- Last thing to touch the fresh concrete: it wipes out the line that a vibrating plate leaves behind its rear edge.
- The plate is 2,466 mm long, and its trailing face is upright and 90 mm high. Datum: the plate's sole.
- Eight M5 nuts in that face, 62 mm above the sole, 330 mm apart and centred on the length.
- Its wiping face must be set level with the sole.
- Shaken at 50 Hz, scoured by wet concrete, hosed daily, changed by a depot fitter.
- Behind the plate, 90 mm above the sole, two saddles 60 mm wide stick out 72 mm, 600 mm either side of the middle, and the vibrator's pad, 160 mm wide, sticks out 10 mm at the middle. An M8 stud hangs 15 mm below each saddle, 50 mm behind the plate. All else behind the plate is free.
- 150 a year.

Concrete scours paint off a wiping face, so the blade is bare 304 stainless, 2 mm thick, laser-cut and bent in a press brake with a radius punch. Rolls of this length are too thick for its 40 mm inside radius.

The section is an L with a large bend. An upright leg, 89 mm above the sole, is screwed to the plate. A bend of 42 mm outer radius leads into a flat 38 mm wide that lies on the surface. Concrete thus meets a curved runner and not an edge.

The blade is 2,480 mm long and laps the plate by 7 mm at each end. Its screw holes are 6.5 mm for M5, so it can shift up or down 0.75 mm to bring the wiping face level with the sole. At its highest, its top edge still clears the saddles and the vibrator's pad by 0.25 mm. To come off, it is lowered past the saddles' studs before it is drawn back. The screw holes lie in the straight part of the leg, well above the bend, and eight screws hold it close against the shaking plate.

The part in build123d (millimetres):

```python
"""Trailing blade, where it sits on the machine: the plate's sole is at z = 170 and its trailing face at x = 1840. X points back from that face, and Y runs along it."""

import math
from build123d import *

WALL = 2  # the blade's thickness
CLEAR = {3: 3.4, 4: 4.5, 5: 5.5, 6: 6.6, 8: 9, 10: 11, 12: 13.5, 14: 15.5, 16: 17.5}
GRADE = 170
PLATE_X = (1680, 1840)
PLATE_Y = 1230
PLATE_TOP = 260
BLADE_SCREWS, BLADE_SCREW_Z = [-1155 + 330 * k for k in range(8)], 232
CUT = Mode.SUBTRACT


def holes(d, points, place=Location(), depth=60):
    """Through holes along the Z of place."""
    add([Solid.make_cylinder(d / 2, 2 * depth).moved(place * Pos(*p, -depth)) for p in points], mode=CUT)


def fold(t, *faces, r=None):
    """Folded sheet from the corners of its outer faces; the first runs anticlockwise seen from outside.
    Each face bends from the first one that shares an edge with it. Other shared edges stay open seams, with a relief where bends meet."""
    r = r or t
    faces = [[Vector(*p) for p in face] for face in faces]
    rims = lambda face: list(zip(face, face[1:] + face[:1]))
    shared = lambda f, g: [(i, j) for i, (a, b) in enumerate(rims(f)) for j, (c, d) in enumerate(rims(g)) if (a - d).length + (b - c).length < 0.01]
    parents = {}
    for k in range(1, len(faces)):
        parents[k] = next(j for j in range(k) if shared(faces[j], faces[k]) or shared(faces[j], faces[k][::-1]))
        if not shared(faces[parents[k]], faces[k]):
            faces[k].reverse()
    normals = [sum((a.cross(b) for a, b in rims(face)), Vector()).normalized() for face in faces]
    back, bends = [[0] * len(face) for face in faces], []
    for k in range(len(faces)):
        for j in range(k):
            for a, b in shared(faces[j], faces[k]):
                along = (rims(faces[j])[a][1] - faces[j][a]).normalized()
                angle = math.atan2(normals[j].cross(normals[k]).dot(along), normals[j].dot(normals[k]))
                if parents[k] == j:
                    back[j][a] = back[k][b] = (r + t * (angle > 0)) * math.tan(abs(angle) / 2)
                    bends.append((j, a, k, b, along, angle))
                else:
                    back[j][a] = back[k][b] = max(t * math.tan(abs(angle) / 2) + 0.2, 0.4 * t)
    trimmed = []
    for face, n, setback in zip(faces, normals, back):
        inward = [n.cross((b - a).normalized()) for a, b in rims(face)]
        trimmed.append([])
        for i, p in enumerate(face):
            u, v, c = inward[i - 1], inward[i], inward[i - 1].dot(inward[i])
            trimmed[-1].append(p + (u * (setback[i - 1] - c * setback[i]) + v * (setback[i] - c * setback[i - 1])) / (1 - c * c))
    hinges = [p for j, a, *_ in bends for p in rims(faces[j])[a]]
    relief = lambda p: t * (sum((p - q).length < 0.01 for q in hinges) > 1)
    spans, solids = {}, []
    for j, a, k, b, along, angle in bends:
        (p, q), (u, v), (first, last) = rims(trimmed[j])[a], rims(trimmed[k])[b], rims(faces[j])[a]
        ends = max(p.dot(along), v.dot(along)) + relief(first), min(q.dot(along), u.dot(along)) - relief(last)
        spans[j, a], spans[k, b] = ([o + along * (e - o.dot(along)) for e in order] for o, order in ((p, ends), (u, ends[::-1])))
        start, end = spans[j, a]
        edge = Face(Wire.make_polygon([start, end, end - normals[j] * t, start - normals[j] * t]))
        centre = start - normals[j] * (r + t if angle > 0 else -r)
        solids.append(Solid.revolve(edge, math.degrees(abs(angle)), Axis(centre, along * math.copysign(1, angle))))
    for k, face in enumerate(trimmed):
        corners = []
        for i, p in enumerate(face):
            sides = ((k, (i - 1) % len(face)), 1, face[i - 1]), ((k, i), 0, face[(i + 1) % len(face)])
            cut = 1.5 * relief(faces[k][i])
            corners += [spans[rim][end] if rim in spans else p + (q - p).normalized() * cut for rim, end, q in sides if cut or rim in spans] or [p]
        solids.append(Solid.extrude(Face(Wire.make_polygon(corners)), normals[k] * -t))
    add(solids[0].fuse(*solids[1:]).clean())


def strip(t, points, y, r=None):
    """Folded sheet of one section: points (x, z) of the outer face, clockwise round the metal, from y[0] to y[1]."""
    fold(t, *[[(a[0], y[0], a[1]), (b[0], y[0], b[1]), (b[0], y[1], b[1]), (a[0], y[1], a[1])] for a, b in zip(points, points[1:])], r=r)


FRONT_VIEW = Plane.YZ.location


def crosswise(x, y=0, z=0):
    return Pos(x, y, z) * FRONT_VIEW


with BuildPart() as blade:
    strip(WALL, [(PLATE_X[1] + 80, GRADE), (PLATE_X[1], GRADE), (PLATE_X[1], PLATE_TOP - 1)], (-PLATE_Y - 10, PLATE_Y + 10), r=40)
    holes(CLEAR[5] + 1, [(y, BLADE_SCREW_Z) for y in BLADE_SCREWS], crosswise(PLATE_X[1]), 5)

result = blade.part
```
